An air cylinder needs a front cover that also guides and seals its rod. All positions are measured from the cylinder's front face, inward.

- Body: 41 mm seat to 7.6 mm, then a 30° step down to a 40 mm bore.
- Retaining ring: 1.75 mm thick, front at 3.8 mm. Closed for fitting, its lugs leave 29 mm clear. It must always be able to seat.
- Rod: 15.93 mm, chromed, sealed by a 16 × 22 × 4 mm U-ring.
- O-ring to the body: 37.5 × 1.5 mm, ahead of an air hole that starts at 11.9 mm.
- Soft stop ring: back at 11.6 mm, struck at 15.6 mm. Its bore is 22.4 mm, with a 21 mm lip, 1.3 mm thick, at the back.
- Loads: 4.8 kN outward through the stop, 51 N sideways from the rod, 1.5 MPa proof.
- The shop has no bearing alloys. 10,000 a year.

With no bearing alloy to hand, I turn the collar from 6061-T6 and hard anodise it, so that the greased rod runs directly in it. The bearing land is 7.8 mm long: 51 N over 16 × 7.8 mm is 0.4 MPa. Rod bore, pilot and both seal grooves are cut in one chucking, which keeps them concentric.

A 26 mm nose passes through the retaining ring and holds the U-ring there, so the seal adds less than 1 mm behind the ring. The lip ahead of the seal runs dry and is bored 16.3 mm to stay off the rod. A 1 mm radius at the nose's foot eases the stress as the stop's blow bends the flange.

The flange leaves about 0.3 mm before the body's step, room to push the collar in while the ring seats. At the back, a 22 mm hub with a 21 mm groove takes the stop ring's lip over a 0.6 mm lead-in.

CAD program (CadQuery, mm):

```python
"""Collar, along x from its own front end, which lies COLLAR_X (0.5 mm) inside the cylinder's front face."""

import math
import cadquery as cq

BORE = 40
STROKE = 45
TRAVEL = STROKE + 0.4  # from stop to stop: the stroke is held to +1/0
ROD_NOMINAL = 16
RING_T = 1.75
RING_X = 3.8  # the standard's edge margin
BUMPER_T = 4
BUMPER_PROUD = 1  # beyond its hub: more than the rated blow squeezes it, so that no metal meets
HUB_D, HUB_L, HUB_LEAD = 22, BUMPER_T - BUMPER_PROUD, 0.6
HUB_GROOVE_D, HUB_GROOVE_W = 21, 1.5
SEAT_D, SEAT_L = 41, RING_X + 3.8
RAMP = 30  # degrees: the rod's seal ramps, and the step that leads the seals into the bore and stops the collar
BORE_DEPTH = 78
LEAD = 0.3  # chamfer on mouths and on edges that enter them
PISTON_L = 16
PISTON_X = BORE_DEPTH - BUMPER_PROUD - PISTON_L  # fully in, the piston's bumper lies on the rear wall
COLLAR_X = 0.5
COLLAR_L = PISTON_X - TRAVEL - BUMPER_PROUD - COLLAR_X
RING_ROOM = 0.2  # the collar goes in this much further, so that the ring always seats
NOSE_D, NOSE_R = 26, 1  # the radius at its foot leads the bumper's blow into the flange
NOSE_L = RING_X + RING_T - COLLAR_X
FLANGE_D, PILOT_D = SEAT_D - 0.1, BORE - 0.06
FLANGE_END = SEAT_L - RING_ROOM - COLLAR_X
PILOT_START = FLANGE_END + (FLANGE_D - PILOT_D) / 2 / math.tan(math.radians(RAMP))
PILOT_END = COLLAR_L - HUB_L  # the bumper's seat; the front air passage opens behind it
GASKET_GROOVE_X, GASKET_GROOVE_W, GASKET_GROOVE_D = 8.3, 2, 37.6
ROD_GROOVE_X, ROD_GROOVE_W, ROD_GROOVE_D = 1.5, 4.5, 22  # in the nose, so that the whole rod bearing lies behind the seal, in the grease
NOSE_BORE = ROD_NOMINAL + 0.3  # the dry lip ahead of the seal stays clear of the rod

bore, lip = ROD_NOMINAL / 2, NOSE_BORE / 2
collar = (
    cq.Workplane("XY")
    # lip, rod groove and rod bearing
    .moveTo(0, lip + LEAD)
    .lineTo(LEAD, lip)
    .lineTo(ROD_GROOVE_X, lip)
    .lineTo(ROD_GROOVE_X, ROD_GROOVE_D / 2)
    .lineTo(ROD_GROOVE_X + ROD_GROOVE_W, ROD_GROOVE_D / 2)
    .lineTo(ROD_GROOVE_X + ROD_GROOVE_W, bore)
    .lineTo(COLLAR_L - LEAD, bore)
    .lineTo(COLLAR_L, bore + LEAD)
    # hub and its groove
    .lineTo(COLLAR_L, HUB_D / 2 - HUB_LEAD)
    .lineTo(COLLAR_L - HUB_LEAD, HUB_D / 2)
    .lineTo(PILOT_END + HUB_GROOVE_W, HUB_D / 2)
    .lineTo(PILOT_END + HUB_GROOVE_W, HUB_GROOVE_D / 2)
    .lineTo(PILOT_END, HUB_GROOVE_D / 2)
    # pilot and gasket groove
    .lineTo(PILOT_END, PILOT_D / 2 - LEAD)
    .lineTo(PILOT_END - LEAD, PILOT_D / 2)
    .lineTo(GASKET_GROOVE_X + GASKET_GROOVE_W, PILOT_D / 2)
    .lineTo(GASKET_GROOVE_X + GASKET_GROOVE_W, GASKET_GROOVE_D / 2)
    .lineTo(GASKET_GROOVE_X, GASKET_GROOVE_D / 2)
    .lineTo(GASKET_GROOVE_X, PILOT_D / 2)
    .lineTo(PILOT_START, PILOT_D / 2)
    # flange and nose
    .lineTo(FLANGE_END, FLANGE_D / 2)
    .lineTo(NOSE_L, FLANGE_D / 2)
    .lineTo(NOSE_L, NOSE_D / 2 + NOSE_R)
    .tangentArcPoint((NOSE_L - NOSE_R, NOSE_D / 2), relative=False)
    .lineTo(LEAD, NOSE_D / 2)
    .lineTo(0, NOSE_D / 2 - LEAD)
    .close()
    .revolve(360, (0, 0, 0), (1, 0, 0))
)

result = collar
```
